Design the shaft that joins a platform leg's cross pin to its swivel bearings. Measured from the pin's centre along the shaft, a Ø35 spacer with a 25 mm bore and a 2.5 mm bevel starts at 47 mm. Two taper bearings of 25 mm bore lie at 57 to 72 and 112 to 127 mm, an M25 x 1.5 locknut follows to 134, and a cover stands at 136. The Ø16 pin turns in two needle bearings, each 22 mm outside and 14 long, between fork ears 33 mm apart with a 1.5 mm thrust washer on each side. The fork's floor is 28 mm from the pin and its ears reach 25 mm past it. The pin brings up to 9 kN square to the shaft. Yearly need: 480.

Bending decides the steel. At the middle of the front bearing the lever is 64.5 mm, so 9 kN gives 9000 x 64.5 / 1534 = 378 MPa in the Ø25 shank. Plain carbon steel would be near its yield; 42CrMo4 leaves a sound margin. A 2.5 mm radius eases the step at the shoulder, and the spacer's bevel clears it.

The shaft is turned with a Ø42 head, rounded to 21 mm about the pin, so it swings 7 mm clear of the fork's floor. Two milled flats bring the head to 29.7 mm; with both washers that leaves 0.3 mm of end play. The flats stop 5 mm short of the shoulder, and the full collar left there backs the spacer all round. The cross bore is 21.97 mm, a press fit for the needle bearings, with a bevel at one mouth to start them.

The model, in build123d:

```python
"""Swivel shaft. z runs along it toward the locknut; the pin's centre, from which the brief measures, lies at z = -48."""

import math
from build123d import *

BLOCK_L = 88
OVERHANG = 48  # from z = 0 back to the pin's centre
TAPER_BORE = 25
SHAFT_SHOULDER = -1
SHAFT_ROOT = 2.5
HEAD_D, HEAD_W, HEAD_FLAT, HEAD_RUNOUT = 42, 29.7, 42, 3
NEEDLE_OD = 22
NEEDLE_SEAT = NEEDLE_OD - 0.03
DOWN = (Align.CENTER, Align.CENTER, Align.MAX)


def contour(start, *steps, bore=False):
    """A turned line as (radius, z). Each step is (diameter, z of its end[, chamfer]); every outer corner is chamfered."""
    way, line = -1 if bore else 1, []
    for k, (d, end, *edge) in enumerate(steps):
        for z, along, other in ((start, 1, k - 1), (end, -1, k + 1)):
            drop = way * (d - steps[other][0]) / 2 if 0 <= other < len(steps) else d
            c = min(edge[0] if edge else 0.5, drop)
            for corner in [(d / 2 - way * c, z), (d / 2, z + along * c)][::along] if c > 0 else [(d / 2, z)]:
                if not line or math.dist(corner, line[-1]) > 1e-6:
                    line.append(corner)
        start = end
    return line


def drilled(d, depth):
    Cylinder(d / 2, depth, align=DOWN, mode=Mode.SUBTRACT)


SHAFT_END = BLOCK_L - 1
SHAFT_LINE = [(HEAD_D / 2, -OVERHANG)] + contour(-OVERHANG, (HEAD_D, SHAFT_SHOULDER), (TAPER_BORE, SHAFT_END, 1))[2:]


def head_reliefs():
    with BuildSketch(Plane.XZ) as reliefs:
        with Locations(*[(k * (HEAD_W + HEAD_D) / 2, HEAD_FLAT - OVERHANG) for k in (-1, 1)]):
            RectangleRounded(HEAD_D, 2 * HEAD_D, HEAD_RUNOUT, align=(Align.CENTER, Align.MAX))
    return reliefs.sketch


with BuildPart() as shaft:
    with BuildSketch(Plane.XZ) as half:
        with BuildLine():
            nose = (0, -OVERHANG - HEAD_D / 2)
            Polyline(*SHAFT_LINE, (0, SHAFT_END), nose)
            RadiusArc(nose, SHAFT_LINE[0], -HEAD_D / 2)
        make_face()
        fillet(half.vertices().sort_by_distance((TAPER_BORE / 2, SHAFT_SHOULDER))[0], SHAFT_ROOT)
    revolve(axis=Axis.Z)
    extrude(head_reliefs(), HEAD_D, both=True, mode=Mode.SUBTRACT)
    with Locations(Pos(HEAD_W / 2, 0, -OVERHANG) * Rot(0, 90, 0)):
        drilled(NEEDLE_SEAT, HEAD_W)
        Cone(NEEDLE_SEAT / 2, NEEDLE_SEAT / 2 + 0.5, 0.5, align=DOWN, mode=Mode.SUBTRACT)

result = shaft.part
```
